The owner of a robot vacuum removes this part to change the battery.

Datum: the middle of the battery opening in the flat underside.

1. The opening is surrounded by a recess 43.5 mm long, 84.5 mm across and 2 mm deep. Rounded lobes, 11 mm wide, extend it sideways round two screw posts 44.5 mm to each side.
2. The posts are bored for 2.9 mm thread-forming screws, with heads 5.5 mm across and 2.4 mm high.
3. The battery weighs 0.2 kg. It rests on a soft foam pad, 60 mm long across the robot and 3 mm thick, in a 2 mm gap above this part. The pad must stay squeezed.
4. The plate must lie level with the underside. The floor is 9 mm below, and screw heads may stand out by up to 2 mm.
5. Dust and damp floors.

Yearly need: 60,000.

The plate follows the recess with 0.25 mm of play all round: 43 x 84 mm with two 10.5 mm wide ears. At 2 mm thick it lies level with the underside. It is a flat ABS moulding from a plain two-part mould.

Only the two screws hold the battery up, so the plate works as a beam 89 mm long. The battery's 2 N alone bows it by about 0.4 mm. A firm pad bows it further, but never by the full 1 mm that the pad is squeezed, so some squeeze always remains. The bow is to be tested with the chosen foam.

The 3.2 mm screw holes have counterbores 6.4 mm wide and 0.8 mm deep. Deeper ones would hide more of the heads but thin the ears. This depth leaves 1.2 mm under each head, which stands out by 1.6 mm.

The part in build123d (millimetres):

```python
"""Battery cover, drawn in its place in the robot: x is forward, y left and z up, and the datum lies at x = 68.5, y = 0, z = 34."""

import math
from functools import cache
from build123d import *

WALL = 2
DRAFT = 0.6
LARGE_CLEAR = 3.2
LARGE_SINK = 6.4
PAN = 34
BATTERY_X, COVER_L, COVER_W, COVER_SCREW_Y, COVER_EAR_D = 68.5, 43, 84, 44.5, 10.5


def tan(degrees):
    return math.tan(math.radians(degrees))


def outline(points, radius=0):
    """A sketch through corners (x, y) or (x, y, radius)."""
    face = Face(Wire.make_polygon([p[:2] for p in points]))
    for x, y, r in ((*p, radius)[:3] for p in points):
        if r:
            face = face.fillet_2d(r, [face.vertices().sort_by_distance((x, y, 0))[0]])
    return face if face.normal_at().Z > 0 else -face


def oblong(x0, x1, y0, y1, radius=0):
    return outline([(x0, y0), (x1, y0), (x1, y1), (x0, y1)], radius)


def slot(a, b, width):
    """A sketch with round ends about a and b."""
    with BuildSketch(mode=Mode.PRIVATE) as sketch:
        SlotCenterPoint(((a[0] + b[0]) / 2, (a[1] + b[1]) / 2), b, width)
    return sketch.face()


def merged(first, *more, less=(), within=None):
    """One sketch of several."""
    with BuildSketch(mode=Mode.PRIVATE) as sketch:
        add([first, *more])
        if less:
            add(list(less), mode=Mode.SUBTRACT)
        if within:
            add(within, mode=Mode.INTERSECT)
    return sketch.face()


def rise(sketch, z0, z1, draft=DRAFT):
    """The sketch, laid at z0 and extruded to z1; it narrows on the way by the draft, or widens if that is negative."""
    solid = Solid.extrude(sketch.moved(Pos(0, 0, z0)), (0, 0, z1 - z0))
    if not draft:
        return solid
    flanks = [face for face in solid.faces() if abs(face.normal_at().Z) < 0.5]
    return solid.draft(flanks, Plane((0, 0, z0), z_dir=(0, 0, z1 - z0)), draft)


def post(at, d, z0, z1, draft=0):
    """A round boss or hole, d across at z0."""
    plane, far = Plane((*at, z0), z_dir=(0, 0, z1 - z0)), d / 2 - abs(z1 - z0) * tan(draft)
    return Solid.make_cone(d / 2, far, abs(z1 - z0), plane) if draft else Solid.make_cylinder(d / 2, abs(z1 - z0), plane)


def pair(*shapes):
    """Features of the left side, with their mirror images."""
    return [*shapes, *(shape.mirror(Plane.XZ) for shape in shapes)]


def cut(*features):
    add(list(features), mode=Mode.SUBTRACT)


def battery_cover_plan(gap):
    ears = [slot((BATTERY_X, -COVER_SCREW_Y), (BATTERY_X, COVER_SCREW_Y), COVER_EAR_D + 2 * gap)]
    return merged(oblong(BATTERY_X - COVER_L / 2 - gap, BATTERY_X + COVER_L / 2 + gap, -COVER_W / 2 - gap, COVER_W / 2 + gap, 2.5 + gap), *ears)


@cache
def make_battery_cover():
    with BuildPart() as cover:
        add(rise(battery_cover_plan(0), PAN, PAN + WALL, 0))
        cut(*pair(post((BATTERY_X, COVER_SCREW_Y), LARGE_CLEAR, 30, 40), post((BATTERY_X, COVER_SCREW_Y), LARGE_SINK, 30, PAN + 0.8)))
    return cover.part


result = make_battery_cover()
```
